Power and signal wires pass through the middle of a robot joint, inside a hollow motor shaft that spins at up to 3,200 rpm. The part keeps the wires off that shaft and turns with the joint's slow output. Measured from the gear's output face, the shaft runs from z = 16 to 199.5 mm and has a 24 mm bore. At the front the part is held in a 20 mm bore from z = −12 to 2.5. At the rear it carries an encoder ring of 20 mm bore from z = 200.5, which an M3 set screw in the ring's hub holds to it, and a 20 x 27 x 4 mm ball bearing whose outer face is at 214.5. Flanged bushes of 17 mm diameter line both mouths. The encoder is magnetic. It carries little load beyond the twist of the wires; yearly need, 600.

The space is a ring between a 17 mm bush and a 24 mm spinning bore. Drawn tube of 22 x 17 mm fills it: 2.5 mm of wall, and 1 mm of air to the shaft all round. I use 6061-T6, which is light and doesn't disturb a magnetic encoder.

The tube is 226.5 mm long, and its bore is used as drawn. Only the two ends are turned, in a collet. The front seat is 20.04 mm for a press fit, since it must drive the encoder ring without slip. The rear seat is 19.96 mm, so that ring and bearing slide on and come off again for service. Its shoulder lies at z = 200.5, 1 mm behind the end of the motor shaft, and stops the encoder ring there. About 1.5 mm of wall remains under both seats. Small chamfers at the mouths lead the bushes in.

The part in CadQuery (millimetres):

```python
"""Shoulder cable tube."""

import cadquery as cq

SLIP = 0.02
TIGHT = 0.02

bore, outer = 8.5, 11  # tube
seat = 10  # tube bearing bore
brake = 22
ring = 7
pillar = 38
lid = 6
out_disc = 12
can_end = 170

# the stack along z
tube_z = -out_disc
brake_end = can_end + brake
shaft_end = brake_end + 0.5 + ring
ring_z = shaft_end + 1
lid_z = can_end + pillar
lid_end = lid_z + lid
tube_end = lid_end + 0.5
OUT_PILOT = 2.5  # how far an output flange enters the reducer


def cable_tube():
    """It touches nothing that turns at the motor's speed. One turned end is pressed into the output flange, the other takes the code ring and a ball bearing."""
    return (
        cq.Workplane("XZ")
        .polyline([
            (bore, tube_z), (seat + TIGHT, tube_z), (seat + TIGHT, OUT_PILOT), (outer, OUT_PILOT), (outer, ring_z),
            (seat - SLIP, ring_z), (seat - SLIP, tube_end), (bore, tube_end),
        ])
        .close()
        .revolve(360, (0, 0, 0), (0, 1, 0))
        .faces("<Z or >Z").edges().filter(lambda e: e.radius() > bore + 1).chamfer(0.3)
        .faces("<Z or >Z").edges().filter(lambda e: e.radius() < bore + 0.1).chamfer(0.4)
    )


result = cable_tube()
```
